Under the top disc of a pool robot sits a small board with the button and charging socket. It needs a dry housing from below, with a way for four wires into the battery's room.

Heights are from the lower ends of the disc's four screw bosses, down is negative; the housing's axis is the datum in plan.
- Screws, 2.9 mm, at 46 mm radius and 45 degrees to the robot's length.
- The disc has a round skirt, 39 mm mean radius and 1.8 mm thick, ending at -2.9 mm. It presses on a soft O-ring, 75 x 2.5 mm, which needs about 25 % squeeze.
- The board's plug reaches down to -7.6 mm, and its wires must bend below it.
- A neck stands 13 mm behind the axis: top at -16.5 mm, bore 18.3 mm, widened to 21.1 mm down to -21 mm for a 17.5 x 2 mm O-ring.
- A ribbed wire seal, 15.6 mm across and 6 mm long, must part the two rooms.
- Water at 2 m depth, 0.02 MPa. 30,000 a year.

Water pressure pushes this housing against the disc, so the shape is a shallow cup with one round seal. PC-ABS is tough and moulds accurately enough for O-rings.

The cup is about 71 mm across inside. Its floor lies at -13.4 mm, which leaves 5.8 mm under the plug for the wires. The floor is 2.2 mm thick: even as a freely supported plate it sees 1.275 x 0.02 x 35.3² / 2.2² = 6.6 MPa.

A groove, 3.2 mm wide, receives the skirt. Its bottom is 1.85 mm below the skirt, so the cord is squeezed by 26 %. Four thin ears take the screws. Between them the joint gives a little, which is why the ring has to be soft.

Off centre, an 18 mm spigot drops into the neck. Its shoulder keeps the small O-ring on its seat. The 14.4 mm bore squeezes the wire seal, and a 0.35 mm ledge at its end stops the seal from being pushed through.

CAD program (CadQuery, mm):

```python
"""Control pod. The lower ends of the disc's bosses are at Z = 150; the housing's axis is at X = 13, and the neck's at X = 0."""

from math import cos, radians, sin
import cadquery as cq

NECK_SEAT = 129
SPIGOT_D = 18
SPIGOT_BORE = 14.4
SPIGOT_END = 125.5
GROMMET_Z = 126.5
POD_X = 13
POD_RING = 39
POD_SCREW_RADIUS = 46
POD_TOP = 150
POD_GROOVE = 145.25
POD_FLOOR = 136.6
POD_GROOVE_WIDTH = 3.2
POD_SCREWS = [(POD_X + POD_SCREW_RADIUS * cos(radians(a)), POD_SCREW_RADIUS * sin(radians(a))) for a in (45, 135, 225, 315)]
CLEAR_D = 3.3
BOSS_D = 6.6


def spun(*corners, at=(0, 0)):
    """A profile in radius and height, revolved about an upright axis."""
    return cq.Workplane("XZ", origin=(*at, 0)).polyline(corners).close().revolve(360, (0, 0, 0), (0, 1, 0))


def posts(d, depth):
    """Posts of diameter d at the screws, from the pod's top down."""
    return cq.Workplane("XY", origin=(0, 0, POD_TOP)).pushPoints(POD_SCREWS).circle(d / 2).extrude(-depth)


r, under, spigot, bore, half = POD_RING, POD_FLOOR - 2.2, SPIGOT_D / 2, SPIGOT_BORE / 2, POD_GROOVE_WIDTH / 2

housing = spun((0, under), (r - 1.5, under), (r - 1.3, POD_GROOVE - 2), (r + 3.3, POD_GROOVE - 2), (r + 3.4, POD_TOP), (0, POD_TOP), at=(POD_X, 0))
neck = spun((0, under), (spigot + 1.3, under), (spigot + 1.25, NECK_SEAT + 2.8), (spigot + 0.02, NECK_SEAT + 2.8), (spigot - 0.05, NECK_SEAT - 2.5), (spigot - 0.6, SPIGOT_END), (0, SPIGOT_END))

cavity = spun((0, POD_FLOOR), (r - 3.7, POD_FLOOR), (r - 3.3, POD_TOP), (0, POD_TOP), at=(POD_X, 0))
neck_bore = spun((0, POD_FLOOR), (bore + 0.7, POD_FLOOR), (bore + 0.09, POD_FLOOR - 1), (bore, GROMMET_Z), (bore - 0.35, GROMMET_Z), (bore - 0.35, SPIGOT_END), (0, SPIGOT_END))
groove = spun((r - half, POD_GROOVE), (r + half, POD_GROOVE), (r + half + 0.1, POD_TOP), (r - half - 0.1, POD_TOP), at=(POD_X, 0))

result = (
    housing
    .union(posts(BOSS_D + 2.6, 2.4))
    .union(neck)
    .cut(cavity)
    .cut(neck_bore)
    .cut(groove)
    .cut(posts(CLEAR_D, 3))
)
```
